One muscle of a small bath-dwelling robot needs its upper stimulation electrode. Heights are from the robot's pivot, distances from the mid-plane of its spine.

The conductor comes down a groove 1.2 wide and 0.15 deep, whose floor is at 0.35. Below 22.5 the groove widens to 3.8, and the opposite pole's two tracks run down its sides, their inner edges 1.2 from its middle. Its lead is joined at the top, at 32.8. The groove's middle is blocked below 19.5. The muscle's top is at 18 and its outer face at 3.65; the electrode must reach out over all of it, above 19.5 and below the lowest bath level, 23. The opposite pole is at about 5.5, and the supply gives 23 V.

Each burst passes 0.06 C, 1,000 times in the specimen's week, in saline at 37 °C. The metal may wear but must not poison cells or expose another metal. Keep it light: the whole robot has to stay under 1 g. 30 a year.

Wear picks the metal. If 5% of the charge dissolves gold, 1,000 bursts take 3 C, or 2 mg. The bare part of the tab, about 3.5 × 1.0 × 0.1 mm, holds 6.8 mg, so solid gold lasts the week and uncovers only more gold. Plating a few microns thick would not.

Flat wire of 1.0 × 0.1 fits the groove with 0.2 of play. It runs down from 32.8, turns 25° aside, then bends outward at 20.3 and ends 4.35 from the mid-plane, past the muscle's outer face. The tab rises slightly and stays about 2 mm under the lowest level. That puts the poles some 15 mm apart, for 1.5 V/mm on average.

The sideways bend is on edge, at a radius of 2.5 mm, which strains the wire's edge by 20%; soft gold takes that. The outward bend has a radius of 0.3. Lacquer covers everything but the tip and the pad.

The model, in CadQuery:

```python
"""Left upper electrode."""

import math
import cadquery as cq

SPINE_T = 0.7
TAB_Z, TAB_ROOT_L, TAB_END_L, TAB_RISE, TAB_CURL_R = 20.3, 2.1, 1.9, 6, 3
LEFT_CURL = 6
SPLAY, SPLAY_L = 25, 1.1  # each track turns aside before its bend, which cants the bare tip
TRACK_T, TRACK_R = 0.1, 0.3
TAB_W = 1.0
EDGEWISE = 2.5
TRACK_X = (SPINE_T + TRACK_T) / 2
TAB_TOP = 32.8


def polar(length, angle, splay):
    """A step at an angle from straight down, positive outward, in the XZ plane turned about X by the splay."""
    out, down = length * math.sin(math.radians(angle)), length * math.cos(math.radians(angle))
    return cq.Vector(out, down * math.sin(math.radians(splay)), -down * math.cos(math.radians(splay)))


def fillet_polyline(corners, radii):
    """A centre line through corners, with a radius at each inner one."""
    edges = []
    start = corners[0]
    for before, corner, after, radius in zip(corners, corners[1:], corners[2:], radii):
        along = (corner - before).normalized()
        away = (after - corner).normalized()
        setback = radius * math.tan(along.getAngle(away) / 2)
        arc_start, arc_end = corner - along * setback, corner + away * setback
        edges.append(cq.Edge.makeLine(start, arc_start))
        edges.append(cq.Edge.makeTangentArc(arc_start, along, arc_end))
        start = arc_end
    edges.append(cq.Edge.makeLine(start, corners[-1]))
    return cq.Wire.assembleEdges(edges)


def strip(corners, radii, thickness, width):
    """A flat band along a centre line of corners, with a radius at each."""
    plane = cq.Plane(origin=corners[0], xDir=(0, 1, 0), normal=corners[1] - corners[0])
    return (
        cq.Workplane(plane)
        .rect(width, thickness)
        .sweep(fillet_polyline(corners, radii), transition="transformed")
    )


def track_path(y, top, root, splay, legs):
    """Corners of a track: down the spine, aside by the splay, and out along legs of (length, angle) to its bare tip."""
    corners = [
        cq.Vector(TRACK_X, y, top),
        cq.Vector(TRACK_X, y, root + SPLAY_L * math.cos(math.radians(splay))),
    ]
    for length, angle in ((SPLAY_L, 0), *legs):
        corners.append(corners[-1] + polar(length, angle, splay))
    return corners


def tab_path(front, curl):
    """front is the sign of y toward which the track turns aside."""
    legs = (TAB_ROOT_L, 90 + TAB_RISE), (TAB_END_L, 90 + TAB_RISE + curl)
    return track_path(0, TAB_TOP, TAB_Z, front * SPLAY, legs), [EDGEWISE * TAB_W, TRACK_R, TAB_CURL_R]


LEFT_TAB = tab_path(1, LEFT_CURL)

result = strip(*LEFT_TAB, TRACK_T, TAB_W)
```
